- Holds the ball joint at the top of a handrail post. A piston below presses the ball up into this cap to lock the rail's angle.
- All heights from the ball's centre.
- Ball 34 mm, with a 14 mm neck pointing up. The neck must be able to lean 24° any way.
- The collar above the neck is 20 mm across and starts at +23.
- The head below is 42 mm across up to -45; above that it has an M36 x 1.5 male thread from -42 to -25.
- The piston's cup is 34.2 mm across and reaches from -22.5 to -6.5 when locked. It must slide freely inside the cap.
- A patient may pull on the rail with 1,000 N: the ball must not come out, locked or not.
- Hands touch it. 100 a year.

The cap has to grip the ball and keep it in, and a cone does both. Its wall leans 15° and touches the ball 4.4 mm above centre. At that angle each newton from the piston becomes 1 / sin 15° = 3.9 N against the ball, yet the cone is steep enough not to stick when the piston lets go.

The mouth is 29 mm, so the 34 mm ball can only enter from below, through the thread's 34.5 mm core. The same bore leaves the piston's cup 0.15 mm all round. The rim ends at +13, where the neck can lean 27° before it touches.

Outside it follows the head's 42 mm, which leaves 3 mm of wall over the M36 thread. That thread runs from the seam at -45 up to -22, past the end of the male one, so the cap seats on the head's shoulder. Medium thread locker must keep it from unscrewing, since hands reach it and a cap that came off would free the ball. C45 bar, turned, resists denting by the ball better than mild steel. The top edge has a 2 mm chamfer for the hands, and the thread, bore and cone stay free of powder.

The part in FreeCAD (millimetres):

```python
"""Ball cap."""

import FreeCAD as App
import Part
from FreeCAD import Vector
from math import cos, radians, sin

HEAD_D = 42
HEAD_Z = (-78, 13)
HEAD_SEAM = -45
HEAD_THREAD = 36
HEAD_THREAD_TOP = -25
SEAT_ANGLE = 15
SEAT_LIP = 14.5
BALL_D = 34
THREAD_PITCH = {3: 0.5, 4: 0.7, 5: 0.8, 6: 1, 8: 1.25, 10: 1.5, 12: 1.75, HEAD_THREAD: 1.5}


def turned(profile):
    """Revolves (radius, z) points about Z."""
    points = [Vector(r, 0, z) for r, z in profile]
    face = Part.Face(Part.makePolygon(points + points[:1]))
    return face.revolve(Vector(0, 0, 0), Vector(0, 0, 1), 360)


top, r, thread_r, core = HEAD_Z[1], HEAD_D / 2, HEAD_THREAD / 2, (HEAD_THREAD - THREAD_PITCH[HEAD_THREAD]) / 2
cone = [(x, (BALL_D / 2 - x * cos(radians(SEAT_ANGLE))) / sin(radians(SEAT_ANGLE))) for x in (SEAT_LIP, core)]
cap = turned([(thread_r + 0.5, HEAD_SEAM), (r, HEAD_SEAM), (r, top - 2), (r - 2, top), (SEAT_LIP, top), *cone,
              (core, HEAD_THREAD_TOP + 3), (thread_r, HEAD_THREAD_TOP + 3), (thread_r, HEAD_SEAM + 0.5)])

result = cap
Part.show(result)
```
